A robot's wrist tilts in two angular contact bearings set face to face. One is carried by a flanged sleeve, and how deep that sleeve sits decides the bearings' preload. This piece goes under the flange and takes up the tolerances of the castings.

- Sleeve flange: 62 mm across; its pilot is 43 mm.
- Four M4 screws pass through on a 53 mm circle.
- Nominal gap between flange and housing: 0.5 mm. The fitter must be able to match the gap he measures.
- It stays clamped and does not move; oil on one side.
- 1,500 a year.

The gap differs from one wrist to the next, so the shape is fixed and the thickness is not. I cut it from DC01 shim strip, 0.5 mm nominal, and the fitter picks the strip that gives the right preload.

It covers the whole 62 mm flange, so the screws clamp it flat and can't bend the flange over an edge. The 43.5 mm hole clears the pilot by 0.25 mm all round; the pilot alone centres the sleeve. Four 4.5 mm holes clear the screws and leave over 2 mm of strip on either side.

Laser cutting suits a thin ring in several thicknesses, since no die is needed. The edges must be deburred, because a burr would count as thickness.

The model, in CadQuery:

```python
"""Sleeve shim."""

import cadquery as cq

SHIM_T = 0.5  # nominal; each shim is chosen at assembly, to set a preload or a backlash
CLEAR = {3: 3.4, 4: 4.5, 5: 5.5, 6: 6.6, 8: 9, 10: 11, 12: 13.5, 16: 17.5}
SLEEVE_PILOT = 43
SLEEVE_D = 62

result = (
    cq.Workplane("XY")
    .circle(SLEEVE_D / 2)
    .circle((SLEEVE_PILOT + 0.5) / 2)
    .polarArray(53 / 2, 0, 360, 4)
    .circle(CLEAR[4] / 2)
    .extrude(SHIM_T)
)
```
